- Position in the product: between a printed plastic crank and the ball of a rod end, on the M4 screw that holds the ball.
- Datum: the crank's outer face, z = 0, z outward.
- Ball: flat at z = 4.5, a ring 5.4 outside with a 4 mm bore, bevelled by 0.1 mm.
- Crank: reamed hole of 6 mm; an M4 nut trapped inside it has its face at z = -7.
- The screw is tightened with 1.2 N m, about 1,500 N. The plastic must not carry this, or it creeps.
- The ball's centre, at z = 9.5, pushes sideways with up to 137 N when the servo stalls.
- The eye round the ball, 14 across and 4.4 wide, its edges bevelled by 0.6 mm, tilts 30° each way and must stay free.
- 1,200 pieces a year.

Two loads meet here and need separate paths. The preload runs from ball to nut through steel alone: the cone's shank is 7 mm long and ends on the nut. The hardest spot is the ball's flat, at 1,500 N on 9 mm², about 170 MPa, which free-cutting steel stands.

The sideways push goes into the plastic through the shank. It is 6.05 mm thick, a press fit of 0.05 mm in the reamed hole, with a short lead-in at its end. At stall it bears on the plastic with up to about 50 MPa, near a print's limit, so it uses the whole 7 mm down to the nut.

Outside, a foot of 9 mm rests on the crank's face, so the plastic is caught between foot and nut and the cone can't walk out. Over the last millimetre the nose narrows to 7 mm. A fully tilted eye just passes the ball's flat at a radius of 4.4 mm, and there the nose is only about 3.6.

Turned from bar, with a 4.1 mm bore for the screw.

CAD program (CadQuery, mm):

```python
"""Pivot cone."""

import cadquery as cq

SEAT_D, SEAT_PRESS = 6, 0.05  # the reamed seat in the crank, and by how much the cone's shank is larger
LEAD_IN = 0.4
PIVOT_BORE, CONE_FOOT_R, CONE_NOSE = 4.1, 4.5, 1
CRANK_CONE = (4.5, 7)


def shank_flank(foot):
    """(r, z) of the end of a shank that is pressed into a print, with its lead-in."""
    r = (SEAT_D + SEAT_PRESS) / 2
    return [(r - 0.2, foot), (r, foot + LEAD_IN)]


def cone_flank(length, shank):
    """(r, z) of a pivot cone from the end of its shank to its nose; the foot is z = 0."""
    end, (r, z) = shank_flank(-shank)
    return [end, (r, z), (r, 0), (CONE_FOOT_R, 0), (CONE_FOOT_R, length - CONE_NOSE), (CONE_FOOT_R - CONE_NOSE, length)]


def pivot_cone(length, shank):
    """It holds a ball off its crank. Its shank is pressed into the print and ends on the screw's nut"""
    return (
        cq.Workplane("XZ")
        .polyline([(PIVOT_BORE / 2, -shank), *cone_flank(length, shank), (PIVOT_BORE / 2, length)])
        .close()
        .revolve(360, (0, 0, 0), (0, 1, 0))
    )


result = pivot_cone(*CRANK_CONE)
```
